A purge station's console, a steel sheet sloping at 30°, is wiped with alcohol and water, and none of it may run in round the touch panel. The seal for this lies between the sheet and the panel's 110 × 74 mm bezel; on the same centre, the panel's 100 × 64 mm body passes through a 101 × 65 mm opening, and the panel's mounting stops the bezel 2 mm above the sheet. It must not show beyond the bezel, works at 18 to 28 °C, and is needed 40 times a year.

The gap is fixed at 2 mm, so the seal has to be soft and thicker than that. Closed-cell foam 3 mm thick is squeezed by a third, which lets it follow small unevenness in sheet and bezel. Open cells would soak up the cleaning liquid.

It is a one-piece frame, laser-cut from flat foam: there is no joint at a corner to leak, and no tool to pay for at 40 a year.

- **Outside, 109 × 73 mm:** its edge stays 0.5 mm inside the bezel's, out of sight.
- **Inside, 100.4 × 64.4 mm:** 0.2 mm of play all round lets the panel's body centre it during assembly.
- **Width, 4.3 mm:** the opening in the sheet takes 0.3 mm of this, so 4 mm bear on the sheet on every side.

The model, in CadQuery:

```python
"""Touch gasket. Closed-cell foam, as cut; the panel's mounting draws the bezel a third of the way into it."""

import cadquery as cq

TOUCH = (110, 74)
TOUCH_BODY = (100, 64)
TOUCH_GASKET_FREE = 3


def pad(size, z0, z1, radius):
    """A rectangle with round corners, extruded from z0 to z1."""
    return (
        cq.Workplane("XY", origin=(0, 0, z0))
        .rect(*size)
        .extrude(z1 - z0)
        .edges("|Z")
        .fillet(radius)
    )


def grown(size, by):
    return size[0] + by, size[1] + by


gasket = pad(grown(TOUCH, -1), 0, TOUCH_GASKET_FREE, 1.5).cut(
    pad(grown(TOUCH_BODY, 0.4), 0, TOUCH_GASKET_FREE, 1)
)

result = gasket
```
